Inside the base of a robot arm, a wiring harness 11 mm thick must be held with a cable tie where its moving loop begins. The datum is a machined face that looks down, at the midpoint between two M3 threads 8 mm apart; the harness runs vertically with its centre 27.5 mm to one side, square to the line of the threads, and the tie must grip it 36 mm below the face. The loop flexes as the arm turns and pulls sideways with up to 5 N, no edge may cut the wires, and the yearly need is 400.

The tie point is 36 mm below the face and out to one side, so an L of sheet with one bend reaches it. I use 1.5 mm DC01, laser-cut, bent, tumbled to take off sharp edges, and zinc plated.

The foot is 14 mm wide for the two M3 screws. The upright's outer face stands 22 mm from the screws, so an 11 mm harness lying against it has its centre at 27.5 mm. The upright is 9 mm wide and reaches 42 mm down. Around the 36 mm level it narrows to 5 mm over a height of 4.5 mm. The tie sits in this waist and can't slide either way.

The weakest section is the foot through its holes, 7.2 mm of metal: 5 × 36 / (7.2 × 1.5²/6) = 67 MPa, which mild steel carries easily. The bend has a 1.5 mm inside radius.

The part in CadQuery (millimetres):

```python
"""Tie bracket, drawn upside down: the origin is the midpoint between the threads on the machined face, and z points down."""

import cadquery as cq

SHEET = 1.5
CLEAR = {3: 3.4, 4: 4.5, 5: 5.5, 6: 6.6, 8: 9, 10: 11}

BRACKET = (22, 42)
TIE_FOOT, TIE_PITCH, TIE_TONGUE, TIE_WAIST, TIE_NOTCH, TIE_END = 14, 8, 9, 5, 4.5, 6  # a cable tie sits in a waist near the end of each


def make_tie_bracket(reach, height):
    half, waist = TIE_TONGUE / 2, height - TIE_END

    # the tongue, bent up into the leg
    bracket = (
        cq.Workplane("XZ")
        .polyline([(0, 0), (reach, 0), (reach, height), (reach - SHEET, height), (reach - SHEET, SHEET), (0, SHEET)])
        .close()
        .extrude(half, both=True)
        .edges(cq.selectors.NearestToPointSelector((reach, 0, 0)))
        .fillet(2 * SHEET)
        .edges(cq.selectors.NearestToPointSelector((reach - SHEET, 0, SHEET)))
        .fillet(SHEET)
    )

    # the waist that keeps the tie
    notches = (
        cq.Workplane("YZ", origin=(reach - SHEET, 0, 0))
        .pushPoints([(-half, waist), (half, waist)])
        .rect(TIE_TONGUE - TIE_WAIST, TIE_NOTCH)
        .extrude(SHEET)
    )
    bracket = (
        bracket.cut(notches)
        .edges("|X")
        .edges(cq.selectors.BoxSelector((0, -TIE_TONGUE, waist - TIE_NOTCH), (reach + 1, TIE_TONGUE, waist + TIE_NOTCH)))
        .fillet(0.8)
        .edges("|X and >Z")
        .fillet(2)
    )

    # a foot for two screws
    foot = cq.Workplane("XY").box(8, TIE_FOOT, SHEET, centered=(True, True, False))
    holes = (
        cq.Workplane("XY")
        .pushPoints([(0, -TIE_PITCH / 2), (0, TIE_PITCH / 2)])
        .circle(CLEAR[3] / 2)
        .extrude(SHEET)
    )
    return (
        bracket.union(foot)
        .edges("|Z and <X")
        .fillet(2)
        .edges("|Z")
        .edges(cq.selectors.BoxSelector((3.9, -TIE_FOOT, -1), (4.1, TIE_FOOT, SHEET + 1)))
        .fillet(1)
        .cut(holes)
    )


result = make_tie_bracket(*BRACKET)
```
